The vertical slide of a tool head is moved by a ball screw, and this part joins the screw's nut to the slide. From the screw's axis, the slide's rear face lies 36 mm in front, in a channel 100 mm wide; a fixed plate stands 28 mm behind. The nut has a body 28 mm in diameter and 40 mm long, and a flange 48 mm across with six M5 screws on a 38 mm circle, fitted from below; they stand at 45 degree steps, with the places straight in front of the axis and straight behind it left empty. Four M5 screws come through the slide, 48 mm apart across and 20 mm in height. A stalled motor pushes with 2,160 N along the screw. Two heads a stage make 24 a year.

The push acts 36 mm away from the slide, so it tries to tip the bracket with 2,160 x 0.036 = 78 N m. A solid block resists that best: 64 mm wide, 60 mm deep and as high as the nut's body, 40 mm. It is milled from 6061.

The block bears on the slide over its full height. About the lower edge, the upper pair of screws works on a 30 mm lever and sees at most 1.3 kN each, well within an M5.

The nut sits in a 28.1 mm bore with a 0.5 mm lead-in, and its six threads surround the mouth. The block ends 24 mm behind the axis, which leaves 4 mm to the fixed plate, and it has 18 mm to spare on either side in the channel. The slide's screws enter blind threads 24 mm to each side of the axis, clear of the bore.

CAD program (CadQuery, mm):

```python
"""Nut bracket."""

import math
import cadquery as cq

PITCH = {3: 0.5, 4: 0.7, 5: 0.8, 6: 1, 8: 1.25, 10: 1.5, 12: 1.75, 16: 2}
TAP_DEPTH = {3: 8, 4: 10, 5: 13, 6: 15, 8: 20, 10: 25, 12: 28, 16: 36}
LEAD_IN = 0.5


def grid(du, dv, nu=2, nv=2, u=0, v=0):
    return [(u + (i - (nu - 1) / 2) * du, v + (j - (nv - 1) / 2) * dv) for i in range(nu) for j in range(nv)]


def circle(diameter, count, start=0):
    return [(diameter / 2 * math.cos(a), diameter / 2 * math.sin(a)) for a in (math.radians(start + 360 * k / count) for k in range(count))]


NUT_D = 28
NUT_L = 40
NUT_BOLTS = [spot for k, spot in enumerate(circle(38, 8)) if k % 4 != 2]
NUT_BORE = NUT_D + 0.1
Z_AXIS_Y = -208
HEAD_FACE = -264
HEAD_T = 20
BRACKET_W, BRACKET_BACK, BRACKET_BOLTS = 64, 24, grid(48, 20, v=NUT_L / 2)


def tapped_holes(body, face, spots, d):
    """Blind threads, drilled three pitches deeper."""
    depth = TAP_DEPTH[d]
    return (
        body.copyWorkplane(face)
        .pushPoints(spots)
        .cboreHole(d - PITCH[d], d, depth, depth + 3 * PITCH[d])
    )


def nut_seat(body, face):
    """A through bore with a lead-in, and the nut's threads around it."""
    body = body.copyWorkplane(face).pushPoints([(0, 0)]).cskHole(NUT_BORE, NUT_BORE + 2 * LEAD_IN, 90)
    return tapped_holes(body, face, NUT_BOLTS, 5)


front = HEAD_FACE + HEAD_T - Z_AXIS_Y
bottom_face = cq.Workplane(cq.Plane(origin=(0, 0, 0), xDir=(1, 0, 0), normal=(0, 0, -1)))
front_face = cq.Workplane("XZ", origin=(0, front, 0))

bracket = (
    cq.Workplane("XY")
    .center(0, (front + BRACKET_BACK) / 2)
    .rect(BRACKET_W, BRACKET_BACK - front)
    .extrude(NUT_L)
    .edges("|Z")
    .fillet(2)
)
bracket = nut_seat(bracket, bottom_face)
bracket = tapped_holes(bracket, front_face, BRACKET_BOLTS, 5)

result = bracket
```
